This plate closes the right end of a towed aerator's frame. It hangs the ballast tray above the shaft that carries the spiked stars. Datum: the shaft's axis and the plate's outer face.

- Shaft: 17 mm, turning in the plate.
- Tray: 213.4 mm wide outside, walls 33 mm high, underside 163 mm above the shaft. M8 bolts with 8 mm square necks pass through each wall 26 and 51 mm inward, 180 mm up, and through the floor 28 mm inward, on the centreline.
- M8 lever stops: 86 mm behind and 0.8 mm below the shaft; 148.3 mm ahead and 33.5 mm above.
- Lock pin, 10 mm: 125.2 mm ahead, 50.6 mm above.
- Stars of 100 mm radius turn from 56 mm inward.
- Turf lies 51 mm below the shaft at work.
- Loads: 400 N at the shaft, 430 N down on the rear stop.
- Outdoors; 10,000 a year.

One 3 mm S235 stamping does all of this, folded and powder coated. Two gussets fold inward and lap the tray's walls, 214 mm apart inside. They are 74 mm high at the plate and taper to the wall's height, 71 mm inward. Over the stars, their lower edge is more than 50 mm above the points.

The floor tab, 40 mm wide, is folded out of a window in the plate, so it needs no extra piece. Slots 4 mm wide beside its bend keep the sheet from tearing there.

A rear ear and a front ear of 16 mm radius carry the stops, and the front one also the lock pin. The rear ear is the lowest point, 29 mm below the shaft and so 22 mm above the turf. The shaft hole is 17.6 mm, for free turning. The tray bolts get 10 mm square holes, which clear their necks.

The part in CadQuery (millimetres):

```python
"""Right end plate."""

from math import cos, radians, sin, sqrt, tan
import cadquery as cq

DEPTH = 220
TOP_Z, FLOOR_Z = 296, 263  # rim and underside of the tray
SQUARE_WIDE = 10
SQUARE_R = 1
STAR_D = 200
SHAFT_Z = STAR_D / 2
SHAFT_HOLE = 17.6
PLATE_T, PLATE_BEND_R = 3, 3
PLATE_R, PLATE_DROP = 102, 22  # the round foot, and how far it reaches below the shaft
GUSSET_L, GUSSET_H, CORNER_R = 71, 74, 3
WALL_BOLT_Z, WALL_BOLT_INSETS, FLOOR_BOLT_INSET = 280, (26, 51), 28
TAB_W, TAB_L, TAB_SLIT = 40, 43, 4  # floor tab, folded out of a window
EAR_R, EAR_DROP, STUD_HOLE = 16, 12, 8.5
SPARE_HOLE_D, SPARE_HOLE_Y, SPARE_HOLE_Z = 11, 86, 277
PLATE_BEND = PLATE_T + PLATE_BEND_R
WEB_HALF = DEPTH / 2 - PLATE_BEND
PLATE_TOP, TAB_TOP = TOP_Z - SHAFT_Z, FLOOR_Z - SHAFT_Z  # above the shaft
TAB_ROOT = TAB_TOP + PLATE_BEND_R
SWING = 142  # past dead centre: on its wheels the load presses the lever on the front stop, and the tongue down
LEVER_W = 40
LEVER_ANGLE = 164
LOCK_R = 135
LOCK_HOLE = 11
STUD_D = 9
FRONT_STOP_R = 150
STOP_OFFSET = (LEVER_W + STUD_D) / 2
REAR_STOP_Y = EAR_R - PLATE_R
REAR_STOP = cq.Vector(REAR_STOP_Y, REAR_STOP_Y * tan(radians(LEVER_ANGLE)) + STOP_OFFSET / cos(radians(LEVER_ANGLE)))  # ahead of and above the shaft
SWUNG = radians(LEVER_ANGLE - SWING)
FRONT_STOP = cq.Vector(FRONT_STOP_R * cos(SWUNG) + STOP_OFFSET * sin(SWUNG),
                       FRONT_STOP_R * sin(SWUNG) - STOP_OFFSET * cos(SWUNG))
LOCK = cq.Vector(LOCK_R * cos(SWUNG), LOCK_R * sin(SWUNG))


def plate_web(lever_side):
    """The flat of an end plate about its shaft hole; on the lever side +x points to the rear."""
    foot_y, ledge_y = PLATE_R - PLATE_DROP, PLATE_TOP - GUSSET_H
    outline = (
        cq.Workplane("XY")
        .moveTo(-PLATE_R, foot_y)
        .lineTo(-PLATE_R, ledge_y)
        .lineTo(-WEB_HALF, ledge_y)
        .lineTo(-WEB_HALF, PLATE_TOP)
        .lineTo(WEB_HALF, PLATE_TOP)
        .lineTo(WEB_HALF, ledge_y)
        .lineTo(PLATE_R, ledge_y)
    )
    if lever_side:
        ear_y = REAR_STOP.y - EAR_DROP
        notch_x = PLATE_R - 2 * EAR_R
        outline = (
            outline.lineTo(PLATE_R, ear_y)
            .threePointArc((-REAR_STOP.x, ear_y - EAR_R), (notch_x, ear_y))
            .lineTo(notch_x, foot_y - sqrt(PLATE_R**2 - notch_x**2))
        )
    else:
        outline = outline.lineTo(PLATE_R, foot_y)
    web = outline.threePointArc((0, -PLATE_DROP), (-PLATE_R, foot_y)).close().extrude(PLATE_T)

    if lever_side:
        low, high = FRONT_STOP.y - EAR_R, LOCK.y + EAR_R  # front ear for stop and lock pin
        ear_l = FRONT_STOP.x + EAR_R
        front_ear = (
            cq.Workplane("XY", origin=(-ear_l, low, 0))
            .box(ear_l, high - low, PLATE_T, centered=False)
            .edges("|Z")
            .fillet(EAR_R)
        )
        nearest = cq.selectors.NearestToPointSelector
        web = web.union(front_ear)
        web = (
            web.edges("|Z")
            .edges(
                nearest((notch_x, 0, PLATE_T / 2))
                + nearest((-PLATE_R, low, PLATE_T / 2))
                + nearest((-PLATE_R, high, PLATE_T / 2))
            )
            .fillet(CORNER_R)
        )

    web = (
        web.edges("|Z")
        .filter(lambda e: abs(e.Center().y - ledge_y) < 0.01 and abs(e.Center().x) < WEB_HALF - 0.01)
        .fillet(PLATE_T / 2)
    )
    web = web.pushPoints([(0, 0)]).circle(SHAFT_HOLE / 2).cutBlind(PLATE_T)
    if lever_side:
        web = (
            web.pushPoints([(-stop.x, stop.y) for stop in (REAR_STOP, FRONT_STOP)])
            .circle(STUD_HOLE / 2)
            .cutBlind(PLATE_T)
            .pushPoints([(-LOCK.x, LOCK.y)])
            .circle(LOCK_HOLE / 2)
            .cutBlind(PLATE_T)
            .pushPoints([(-SPARE_HOLE_Y, SPARE_HOLE_Z - SHAFT_Z)])
            .circle(SPARE_HOLE_D / 2)
            .cutBlind(PLATE_T)
        )
    return web


def plate_gusset():
    """A gusset beyond its bend; x is measured from the plate's outer face."""
    plane = cq.Plane(origin=(DEPTH / 2, 0, 0), xDir=(0, 0, 1), normal=(-1, 0, 0))
    gusset = (
        cq.Workplane(plane)
        .polyline([(PLATE_BEND, PLATE_TOP - GUSSET_H), (GUSSET_L, TAB_TOP), (GUSSET_L, PLATE_TOP), (PLATE_BEND, PLATE_TOP)])
        .close()
        .extrude(PLATE_T)
        .edges("|X and >Z")
        .fillet(CORNER_R)
    )
    bolt_holes = (
        cq.Workplane(plane)
        .pushPoints([(inset, WALL_BOLT_Z - SHAFT_Z) for inset in WALL_BOLT_INSETS])
        .rect(SQUARE_WIDE, SQUARE_WIDE)
        .extrude(PLATE_T)
        .edges("|X")
        .fillet(SQUARE_R)
    )
    return gusset.cut(bolt_holes)


def plate_tab():
    """The floor tab beyond its bend; y is measured from the plate's outer face."""
    tab = (
        cq.Workplane("XZ", origin=(0, TAB_TOP, 0))
        .moveTo(0, (PLATE_BEND + TAB_L) / 2)
        .rect(TAB_W, TAB_L - PLATE_BEND)
        .extrude(PLATE_T)
        .edges("|Y and >Z")
        .fillet(CORNER_R)
    )
    bolt_hole = (
        cq.Workplane("XZ", origin=(0, TAB_TOP, 0))
        .moveTo(0, FLOOR_BOLT_INSET)
        .rect(SQUARE_WIDE, SQUARE_WIDE)
        .extrude(PLATE_T)
        .edges("|Y")
        .fillet(SQUARE_R)
    )
    return tab.cut(bolt_hole)


def plate_window():
    """The opening that the floor tab is folded out of, with a relief each side of the bend."""
    height = TAB_L + TAB_SLIT + 1
    return (
        cq.Workplane("XY", origin=(0, TAB_ROOT, 0))
        .moveTo(0, -height / 2)
        .rect(TAB_W + 2 * TAB_SLIT, height)
        .extrude(PLATE_T)
        .edges("|Z and <Y")
        .fillet(CORNER_R)
        .rarray(TAB_W + TAB_SLIT, 1, 2, 1)
        .slot2D(2 * TAB_SLIT, TAB_SLIT, 90)
        .extrude(PLATE_T)
    )


lever_side = True

tab_bend = (
    cq.Workplane("XZ", origin=(0, TAB_ROOT, 0))
    .moveTo(0, PLATE_T / 2)
    .rect(TAB_W, PLATE_T)
    .revolve(90, (0, PLATE_BEND, 0), (-1, PLATE_BEND, 0))
)
gusset = (
    cq.Workplane("YZ", origin=(WEB_HALF, 0, 0))
    .moveTo(PLATE_TOP - GUSSET_H / 2, PLATE_T / 2)
    .rect(GUSSET_H, PLATE_T)
    .revolve(90, (0, PLATE_BEND, 0), (-1, PLATE_BEND, 0))
    .union(plate_gusset())
)
plate = (
    plate_web(lever_side)
    .cut(plate_window())
    .union(tab_bend)
    .union(plate_tab())
    .union(gusset)
    .union(gusset.mirror("YZ"))
)

result = plate
```
